Fingers must not reach the chain that drives a cable drum. Design the guard's half above the line through both sprocket axes; a second half meets it there.

Datum: drum axis; u rearward, v up, y outward. The 05B chain is 8.6 wide, centred at y 121. It runs round 30 teeth at the origin and 15 teeth at (-195, -161.5); the motor shifts from 6 forward to 2 back. The drum's face ends at y 111.5 and its 100 mm hub at y 115. The motor's screw heads reach radius 30.3 and y 115. They sit on the motor's stand, a plate that reaches radius 36 above the motor's axis, with its face at y 110. Outward, the drum sprocket's hub is 44 mm; the motor sprocket's is 30 mm, its shaft ending at y 131.

The side plate's inner face is y 156, with 4 mm holes at (-71, -11) and (-209, -158). A 12 mm rod crosses at (-185, -104). Chain and sprockets are fitted first. Outdoors; 200 a year.

The guard is a thin shell with openings on both faces and a closed bulge over the motor's shaft. I print it in PA12; the bulge, posts and inner room would need a tool with several slides, which 200 a year don't justify.

The inner room is drawn round the motor's whole travel and stays 2 mm outside the links, so the chain can be tightened with the guard on. It is 10.4 mm wide, 0.9 mm clear of the chain on each side. Walls are 1.5 mm, which puts the back 2.8 mm from the turning drum.

Openings follow the parts they clear: 104 mm round the drum's hub, 47 mm round its sprocket hub, and a 62.4 mm wide slot for the motor's screw heads. Inside the bulge 1.5 mm stays free beyond the motor shaft's end.

A skirt keeps fingers out at the motor's end. The slot is wider than the shell there, so no back is left, and the rim alone, at y 115.8, would leave 5.8 mm open to the motor's stand. A slot of 4 to 6 mm needs 10 mm to the danger (ISO 13857); the chain can lie 3.5 mm inside the rim. So a 1.5 mm skirt runs round the slot, 31.2 mm in inner radius and reaching to y 112, with a 1.5 mm ledge joining it to the rim. The skirt clears the screw heads by 0.9 mm and the ledge by 0.8 mm, and 2 mm are left to the stand. With the motor fully back, the skirt's front side lies 3.2 mm past the stand's edge and the gap grows to 3.8 mm; with the motor fully forward, the same happens at the rear, on the lower half, right under the chain. A slot of up to 4 mm needs 2 mm to the danger; the chain is 4.7 mm beyond the skirt's edge. I ask the lower half's designer for the same skirt and ledge: without them its side stays open.

Two 9 mm posts reach the side plate and take tapping screws from outside in 2.7 mm holes. The half is open along the joint, so it slides on across the fitted chain. A notch in its rim lets the rod pass.

The model, in OpenSCAD:

```openscad
// Upper drum guard.

$fn = 180;
eps = 0.01;

CHAIN_PITCH = 8;
LINK_H = 7.1;
PLATE_Y = 156;
GUARD_ROD = [-185, -104];
ROD_D = 12;
FLANGE_T = 5;
DRUM_W = 210;
DRUM_FACE = DRUM_W / 2 + FLANGE_T;
DRUM_CHAIN_Y = 121;
REEL_MOTOR = [-195, -161.5];
DRUM_TEETH = 30;
REEL_TEETH = 15;
MOTOR_TRAVEL = [-6, 2];
GUARD_WALL = 1.5;
GUARD_GAP = 2;
GUARD_ROOM = 10.4;
SKIRT_R = 31.2;  // inner radius of the skirt round the motor's screw heads
SKIRT_Y = 112;   // edge of the skirt
DRUM_GUARD_POSTS = [[-71, -11], [-209, -158]];
POST_R = 4.5;
SHAFT_R = 17;
SHAFT_TOP = 132.5;
SPLIT_Y = 0.15;

function sprocket_r(teeth) = CHAIN_PITCH / 2 / sin(180 / teeth);

// A place on the side plate, turned about the drum's axis so that x points at the motor.
function along_chain(end, p) =
    let (a = atan2(end.y, end.x))
    [p.x * cos(a) + p.y * sin(a), p.x * sin(a) - p.y * cos(a)];

room = [DRUM_CHAIN_Y - GUARD_ROOM / 2, DRUM_CHAIN_Y + GUARD_ROOM / 2];
posts = [for (p = DRUM_GUARD_POSTS) along_chain(REEL_MOTOR, p)];
motor = [for (shift = MOTOR_TRAVEL) along_chain(REEL_MOTOR, REEL_MOTOR + [shift, 0])];
rod = along_chain(REEL_MOTOR, GUARD_ROD);

// The outline round the motor's travel.
module round_motor(r) {
    hull()
        for (centre = motor)
            translate(centre) circle(r);
}

// The outline of a chain round the sprockets, with a margin outside its links.
module round_sprockets(margin) {
    hull() {
        circle(sprocket_r(DRUM_TEETH) + LINK_H / 2 + margin);
        round_motor(sprocket_r(REEL_TEETH) + LINK_H / 2 + margin);
    }
}

// The open side toward the drum and the motor.
module face_openings() {
    circle(52);
    round_motor(SKIRT_R);
}

module slab(first, last) {
    translate([0, 0, first])
        linear_extrude(last - first) children();
}

module body() {
    slab(room[0] - GUARD_WALL, room[1] + GUARD_WALL)
        round_sprockets(GUARD_GAP + GUARD_WALL);

    // the bulge over the motor's shaft
    slab(room[1], SHAFT_TOP + GUARD_WALL)
        round_motor(SHAFT_R + GUARD_WALL);

    // the skirt, with the ledge that joins it to the rim
    slab(SKIRT_Y, room[0] + GUARD_WALL)
        round_motor(SKIRT_R + GUARD_WALL);

    for (post = posts)
        translate([post.x, post.y, room[1]])
            cylinder(r = POST_R, h = PLATE_Y - room[1]);
}

module hollow() {
    // room for the chain
    slab(room[0], room[1]) round_sprockets(GUARD_GAP);

    // openings toward the drum and the motor, running on into the room
    slab(DRUM_FACE, room[0]) face_openings();
    slab(room[0] - 1, room[0] + 1)
        intersection() {
            round_sprockets(GUARD_GAP);
            face_openings();
        }

    // openings for the drum's axis and the motor's shaft
    slab(room[1] - 1, PLATE_Y) circle(23.5);
    slab(room[1] - 1, SHAFT_TOP) round_motor(SHAFT_R);
}

difference() {
    body();
    hollow();

    // the other half of the guard
    translate([-100, SPLIT_Y - 100, DRUM_FACE - 10])
        cube([500, 100, 100]);

    // the tie rod fills this notch in the upper half's rim
    translate([rod.x - ROD_D / 2, rod.y - (ROD_D + GUARD_GAP) / 2, 0])
        cube([ROD_D, ROD_D + GUARD_GAP, PLATE_Y]);

    // screw holes in the posts
    for (post = posts)
        translate([post.x, post.y, PLATE_Y - 11])
            cylinder(d = 2.7, h = 11 + eps);
}
```
